To earth an outgoing cable, two blades per phase swing up about 89° from hanging and grip a copper contact block between them. Please design the blade; both sides use the same one, so 1,800 a year.

Distances are from the shaft's axis. The block is 44 mm wide and 26 high, level with the axis when the blades are closed, and lies between 147 and 157. Its lower edges are bevelled as a lead-in. Each blade is carried by a steel arm, 24 mm wide at its end, which reaches to 110 and has M5 threads at 80 and 100. The arm's inner face stands 26 mm from the middle of the block. An M8 bolt at 130 draws the pair together with a 305 N spring.

The cable's flat bar crosses in front at 165, so the blade must stay short of it. A fault brings 16 kA for 1 s, shared by the two blades. Indoor air.

Between the arm's face at 26 mm and the block's side at 22 there is room for 4 mm, and that is the blade's thickness. Copper is needed for the fault current; I laser-cut it from hard sheet and grease it where it grips.

The blade runs from 70 to 163 mm. Its inner end overlaps the arm by 40 mm, which gives the current a broad seat, and its tip covers the full depth of the block and stops 2 mm before the cable's bar. A width of 20 mm stays within the arm.

Two 5.5 mm holes at 80 and 100 keep the blade from turning on its arm. The spring's bolt passes through an 8.2 mm hole at 130, and this is the narrowest place for the current: (20 − 8.2) × 4 = 47 mm². 8,000 A there is 170 A/mm² for one second. I estimate a local rise of about 200 K, to be confirmed in the short-circuit test. The corners are rounded to 3 mm.

The part in OpenSCAD (millimetres):

```openscad
// Earthing blade.

$fn = 96;

clear_m5 = 5.5;
blade_t = 4;
blade_hole = 8.2;
earth_blade_w = 20;
earth_blade_span = [70, 163];
earth_bolt_r = 130;
earth_screw_r = [80, 100];  // two M5 hold each blade to its arm
corner_r = 3;


// A rectangle between two corners, with rounded corners.
module span(x0, x1, y0, y1, radius) {
    translate([x0 + radius, y0 + radius])
        offset(r = radius)
            square([x1 - x0 - 2 * radius, y1 - y0 - 2 * radius]);
}


module blade() {
    rotate([90, 0, 90])
        linear_extrude(height = blade_t, center = true)
            difference() {
                span(-earth_blade_w / 2, earth_blade_w / 2,
                     -earth_blade_span[1], -earth_blade_span[0], corner_r);
                translate([0, -earth_bolt_r])
                    circle(d = blade_hole);
                for (r = earth_screw_r)
                    translate([0, -r])
                        circle(d = clear_m5);
            }
}


blade();
```
